Two hydraulic cylinders on a band saw, one for the vise and one for lifting, each need a head that guides and seals a chromed rod of 27.9 mm diameter and closes a 50 mm barrel at up to 55 bar; that makes 300 a year. From the seat that the head bears on, a 45 mm hole leads outward, at least 10 mm deep; inward, a pocket at least 58 mm wide ends after 5 mm at the barrel's end face, and the barrel's oil port begins at 32 mm. A lip seal and a wiper of 28 x 36 mm, 6 and 5 mm wide, and an O-ring of 46 x 2.5 mm are to be used; at the end of its lift one piston can press on the head's inner face with 1,963 x 5.5 = 10.8 kN, and chips and cutting fluid reach the rod outside.

Guiding, sealing and centring all have to share one axis, so I turn the head as a single piece from continuous-cast ductile iron. Its graphite lets the chromed rod run in the 28 mm bore without a separate bush.

A collar 57.8 mm wide and 5 mm thick fills the gap between seat and barrel, and is clamped there. It passes the piston's push to the seat: 10,800 / 1,034 mm² = 10 N/mm². Outward, a 44.95 mm spigot, 10 mm long, centres the cylinder in the 45 mm hole.

Inward, a 49.94 mm body fits the barrel and ends at 26 mm, 6 mm short of the port. Its O-ring groove is 46 mm in diameter, so the 2.5 mm cord is squeezed into 2 mm.

The wiper sits in the outer end, where it meets the dirt first. The lip seal's groove lies further in, and 13.5 mm of bore behind it guide the rod in oil.

The part in build123d (millimetres):

```python
"""Rod gland. Guides the rod and centres the cylinder in the seat's 45 mm hole; its collar is clamped between barrel and seat."""

import math
from build123d import *

RAM_BORE = 50
ROD_D = 28
GLAND_SPIGOT, GLAND_COLLAR, GLAND_COLLAR_T, GLAND_FROM, GLAND_TO = 45, 58, 5, -10, 26
ROD_SEAL = (36, 6, 6.5)
ROD_WIPER = (36, GLAND_FROM, 5)
GLAND_RING = (46, 17, 3.3)
Z = Vector(0, 0, 1)
CUT = Mode.SUBTRACT


def corners(x0, x1, y0, y1, r=0):
    return [(x0, y0, r), (x1, y0, r), (x1, y1, r), (x0, y1, r)]


def sketch(points):
    """A face through corners (x, y) or (x, y, radius)."""
    spots, runs = [Vector(*p[:2]) for p in points], []
    for k, p in enumerate(points):
        here, r = spots[k], p[2] if len(p) > 2 else 0
        a, b = (spots[k - 1] - here).normalized(), (spots[(k + 1) % len(spots)] - here).normalized()
        half = math.radians(a.get_angle(b)) / 2
        runs.append([here + a * r / math.tan(half), here + (a + b).normalized() * (r / math.sin(half) - r), here + b * r / math.tan(half)] if r else [here])
    edges = []
    for run, following in zip(runs, runs[1:] + runs[:1]):
        if len(run) > 1:
            edges.append(Edge.make_three_point_arc(*run))
        if (following[0] - run[-1]).length > 1e-6:
            edges.append(Edge.make_line(run[-1], following[0]))
    return Face(Wire(edges))


def turn(profile, mode=Mode.ADD):
    """Revolves an outline in (radius, z) about z."""
    revolve(Plane.XZ * sketch(profile), Axis.Z, mode=mode)


def stepped(z, steps, lead):
    """A profile in (radius, z) from z upward, steps as (diameter, z at its end), with a lead-in at both ends."""
    profile = []
    for d, end in steps:
        profile += [(d / 2, z), (d / 2, end)]
        z = end
    (r0, z0), (r1, z1) = profile[0], profile[-1]
    return [(r0 - lead, z0), (r0, z0 + abs(lead)), *profile[1:-1], (r1, z1 - abs(lead)), (r1 - lead, z1)]


def shaft(z, steps, lead=1, mode=Mode.ADD):
    turn([(0, z), *stepped(z, steps, lead), (0, steps[-1][1])], mode)


def boss(d, length, places, way=Z, mode=Mode.ADD):
    """Cylinders that start at places and run along way."""
    add([Solid.make_cylinder(d / 2, length, Plane(origin=Vector(*p), z_dir=way)) for p in places], mode=mode)


def drill(d, depth, places, way):
    boss(d, depth, places, way, CUT)


def holes(d, places=((0, 0),)):
    """Through holes along z."""
    with Locations(*places):
        Hole(d / 2)


def annulus(bore, outside, z0, z1, mode=Mode.ADD):
    turn(corners(bore / 2, outside / 2, z0, z1), mode)


def neck(groove, outside):
    """A groove (diameter, start, width) round a shaft."""
    d, z, wide = groove
    annulus(d, outside, z, z + wide, CUT)


GLAND_STEPS = [(GLAND_SPIGOT - 0.05, 0), (GLAND_COLLAR - 0.2, GLAND_COLLAR_T), (RAM_BORE - 0.06, GLAND_TO)]

with BuildPart() as gland:
    shaft(GLAND_FROM, GLAND_STEPS)
    holes(ROD_D)
    for d, z, wide in (ROD_SEAL, ROD_WIPER):
        drill(d, wide, [(0, 0, z)], Z)
    neck(GLAND_RING, RAM_BORE)

result = gland.part
```
